The lower jaw of an eyelash curler carries a soft pad up to a fixed blade. Datum: the line through the axes of two guide posts, x forward.

- Posts: round, 2.4 mm, 32 mm apart. Both ends are already blocked when the jaw is fitted.
- It slides 8.4 mm along the posts, its front 8.2 to 12.2 degrees above square to them, and must not bind.
- Pad: 2.8 mm wide, with a foot 3.2 mm wide and 1.5 mm high, on a 17 mm radius centred at x = -6.2 mm, 35 mm long. It is pushed in by hand and held by friction.
- Two 1.8 mm link wires enter from below on that curve, 5.9 mm either side of the middle, 12.5 degrees off square. Each is upset to a 2.6 mm collar under the floor, which pushes with 37 N, and to a head above it, which holds the floor down.
- A comb clips round the front. Its wall is on a 19.2 mm radius, its ledge 2.6 mm above the jaw's underside, and its 1.5 mm barb enters from below at the middle of the curve.
- Wet use beside the eye.
- 500,000 a year.

The pad wants a channel and the posts want rings, and one pressed strip gives both. I use 0.7 mm 304 stainless: it draws well, stands damp and can be bent after fitting without plating to crack.

The trough is 2.8 mm wide inside and 2.5 mm high on the 17 mm radius. Its walls grip the pad, stiffen the floor and give the comb a rim to hook over. The wall ends are rounded to 1.3 mm. All other cut edges leave the press square and burred, and the rear wall's rim faces the eye. So I have the pressed part tumbled and polished until no burr is left and every edge is rounded to about 0.1 mm. This is done before the jaw is fitted, while the eyelets are still open and the ends of their prongs can be reached. The program leaves this small rounding out.

The floor runs on into flat eyelets, 5.1 mm across with 2.9 mm holes. A thin eyelet can tilt where a long sleeve would jam. At 12 degrees the slant takes up 0.2 mm, leaving 0.3 mm of play fore and aft. Since the posts' ends are blocked, each eyelet goes on as an open fork and is closed behind its post, leaving a 0.1 mm seam.

Three holes pierce the floor: two of 2.0 mm, which just pass the slanting link wires, and one of 1.7 mm for the barb.

The part in FreeCAD (millimetres):

```python
"""Jaw. The origin is the centre of the pad's curve, 6.2 mm behind the line through the posts, at the jaw's underside; x runs forward."""

from math import sqrt

import FreeCAD as App
import Part
from FreeCAD import Vector

POST_Y = 16
BLADE_R = 17
JAW_T, JAW_BEND, JAW_H, JAW_BACK, JAW_ARC = 0.7, 0.35, 2.5, 6.2, 59
WALL_END = 1.3
EYE_D, EYE_HOLE = 5.1, 2.9  # the eyelets lie aslant on the posts, which takes up 0.2 of the play
EYE_SEAM = 0.1  # each eyelet is a fork whose prongs are closed behind its post
PAD_W = 2.8
LINK_Y = 5.9
LINK_SEAT = 2
BARB_HOLE = 1.7
LINK_X = sqrt(BLADE_R**2 - LINK_Y**2)
FLOOR_HOLES = [(LINK_X, -LINK_Y, LINK_SEAT), (BLADE_R, 0, BARB_HOLE), (LINK_X, LINK_Y, LINK_SEAT)]  # for the link's ends and the comb's barb

ORIGIN = Vector(0, 0, 0)
Z_AXIS = Vector(0, 0, 1)


def curved_bar(width, low, high, corner):
    """A bar on the jaw's curve, with its lower corners rounded."""
    inner, outer = BLADE_R - width / 2, BLADE_R + width / 2
    mid = corner * (1 - sqrt(0.5))
    a = Vector(inner, 0, low + corner)
    b = Vector(inner, 0, high)
    c = Vector(outer, 0, high)
    d = Vector(outer, 0, low + corner)
    e = Vector(outer - corner, 0, low)
    f = Vector(inner + corner, 0, low)
    section = Part.Wire([
        Part.LineSegment(a, b).toShape(),
        Part.LineSegment(b, c).toShape(),
        Part.LineSegment(c, d).toShape(),
        Part.Arc(d, Vector(outer - mid, 0, low + mid), e).toShape(),
        Part.LineSegment(e, f).toShape(),
        Part.Arc(f, Vector(inner + mid, 0, low + mid), a).toShape(),
    ])
    bar = Part.Face(section).revolve(ORIGIN, Z_AXIS, 2 * JAW_ARC)
    return bar.rotated(ORIGIN, Z_AXIS, -JAW_ARC)


trough = curved_bar(PAD_W + 2 * JAW_T, 0, JAW_H, JAW_BEND + JAW_T)
trough = trough.cut(curved_bar(PAD_W, JAW_T, JAW_H, JAW_BEND))
wall_ends = [
    edge for edge in trough.Edges
    if isinstance(edge.Curve, Part.Line) and edge.BoundBox.ZMin > JAW_H - 0.01
]
trough = trough.makeFillet(WALL_END, wall_ends)

# the floor runs on into the eyelets
eyelet = Part.makeBox(PAD_W, EYE_D / 2, JAW_T, Vector(BLADE_R - PAD_W / 2, 0, 0))
eyelet = eyelet.rotated(ORIGIN, Z_AXIS, JAW_ARC)
eyelet = eyelet.fuse(Part.makeCylinder(EYE_D / 2, JAW_T, Vector(JAW_BACK, POST_Y, 0)))
eyelet = eyelet.removeSplitter()
trough = trough.fuse(eyelet).fuse(eyelet.mirror(ORIGIN, Vector(0, 1, 0))).removeSplitter()

for y in (POST_Y, -POST_Y):
    trough = trough.cut(Part.makeCylinder(EYE_HOLE / 2, 2 * JAW_H, Vector(JAW_BACK, y, -JAW_H)))
    seam = Part.makeBox(EYE_D, EYE_SEAM, 2 * JAW_H, Vector(JAW_BACK - EYE_D, y - EYE_SEAM / 2, -JAW_H))
    trough = trough.cut(seam)
for x, y, hole in FLOOR_HOLES:
    trough = trough.cut(Part.makeCylinder(hole / 2, 2 * JAW_H, Vector(x, y, -JAW_H)))

# cut edges are drawn square; tumbling and polishing round them to about 0.1 before the jaw is fitted
result = trough.removeSplitter()
Part.show(result)
```
